Behind this cover are a robot's battery, fuses and boards. Technicians open it often; guests see it.

Datum: the middle of a flat seat in the back of a plastic skirt.
- Opening: 216 wide, 382 high.
- Recess round the seat: 252 × 418 mm, corner radius 21 mm.
- Four M4 threaded inserts at ±112 and ±195 mm.
- In damp air the skirt, and with it the insert pattern, grows by up to 1%. The cover must stay centred and flat.

About 50 W of heat has to leave through it without a fan; cool air comes in at the skirt's open bottom. Fingers must stay out. It carries no load beyond a knock, and is wiped daily. 150 a year.

A flat seat allows a flat cover: 2 mm aluminium 5052, laser cut and painted, about 0.5 kg. At 250 × 416 mm with 20 mm corners it leaves 1 mm all round in the recess and overlaps the opening by 17 mm.

The inserts lie 225 mm from the middle, so 1% of growth moves them out by 2.3 mm. Plain holes would bind. Each screw therefore stands in a 4.5 mm slot that points to the middle, with 2.5 mm of travel outward and 0.5 mm inward. As all four slots share one centre, the cover stays centred.

Warm air gathers at the top, so six slots of 110 × 5 mm lie in the upper half, about 33 cm² in all. They are too narrow for a finger.

The model, in OpenSCAD:

```openscad
// Hatch.

$fn = 96;

SIDES = [1, -1];  // the signs of the corners' coordinates
HATCH_SLOT = [4.5, 0.5, 2.5];  // width, inward, outward
HATCH = [250, 416];
HATCH_R = 20;
HATCH_T = 2;
HATCH_SCREWS = [224, 390];
HATCH_VENT = [110, 5, 12, 6];  // length, width, pitch, count

function corners(width, depth) =
    [for (x = SIDES, y = SIDES) [x * width / 2, y * depth / 2]];

// A slot round each point, along its line to the origin.
module radial_slots(points, width, inward, outward) {
    for (p = points)
        translate(p)
            rotate(atan2(p[1], p[0]))
                hull()
                    for (x = [-inward, outward])
                        translate([x, 0])
                            circle(d = width);
}

module slot_overall(length, width) {
    hull()
        for (side = SIDES)
            translate([side * (length - width) / 2, 0])
                circle(d = width);
}

module vent(length, width, pitch, count) {
    for (i = [0 : count - 1])
        translate([0, (i - (count - 1) / 2) * pitch])
            slot_overall(length, width);
}

module hatch() {
    linear_extrude(height = HATCH_T)
        difference() {
            offset(r = HATCH_R)
                square([HATCH[0] - 2 * HATCH_R, HATCH[1] - 2 * HATCH_R], center = true);
            radial_slots(corners(HATCH_SCREWS[0], HATCH_SCREWS[1]),
                         HATCH_SLOT[0], HATCH_SLOT[1], HATCH_SLOT[2]);
            translate([0, HATCH[1] / 4])
                vent(HATCH_VENT[0], HATCH_VENT[1], HATCH_VENT[2], HATCH_VENT[3]);
        }
}

hatch();
```
